- The beam of a gripper jaw: it joins eight lifting fingers to two swinging arms.
- Datum: the beam's middle.
- Fingers hang below at ±45, ±135, ±225 and ±315 mm. Each is 15 mm thick and has an M8 thread that faces up, between two lips 10 mm high and 25.4 mm apart that straddle the beam.
- The arms stand on top at ±195 mm, with M8 threads that face down.
- Worst load: 600 N downwards on the three fingers at one end, about 125 mm to one side of the beam.
- The jaw swings 38° in 0.3 s, so weight counts.
- Make 200 a year.

The fingers' lips settle the width, and a 25 mm square bar fills it with 0.2 mm a side. The lips then keep each finger from turning on its single screw.

Standard square bar in 6061 needs only sawing to 660 mm, drilling and anodising. Steel would weigh three times as much in a jaw that swings at every pick.

Ten 9 mm holes all run the same way, so the bar is drilled in one setting. Eight screws go down into the fingers and two go up into the arms.

The two end fingers overhang the arm by 120 and 30 mm: 200 N × 0.15 m = 30 N m. At a hole the section modulus is 16 × 25²/6 = 1,667 mm³, which gives 18 MPa. The 75 N m of twist adds at most about 23 MPa in shear on the full section.

The model, in CadQuery:

```python
"""Tine bar. The origin is on the pivot axis that the jaw swings about; the beam's middle is at x = 0, y = 35, z = -256."""

import cadquery as cq

BOTH = (-1, 1)
CLEARANCE = {3: 3.4, 4: 4.5, 5: 5.5, 6: 6.6, 8: 9, 10: 11, 12: 13.5, 16: 17.5, 20: 22}

BAR, BAR_L, BAR_OUT, BAR_DOWN = 25, 660, 35, -256  # from the pivot, with the jaw shut
TINE_PITCH = 90
TINES = 8
TINE_XS = [TINE_PITCH * (k - (TINES - 1) / 2) for k in range(TINES)]
SWING_ARM_X = 195

bar = (
    cq.Workplane("XY", origin=(0, BAR_OUT, BAR_DOWN))
    .box(BAR_L, BAR, BAR)
    .faces(">Z")
    .workplane(origin=(0, BAR_OUT, 0))
    .pushPoints([(x, 0) for x in TINE_XS] + [(s * SWING_ARM_X, 0) for s in BOTH])
    .hole(CLEARANCE[8])
)

result = bar
```
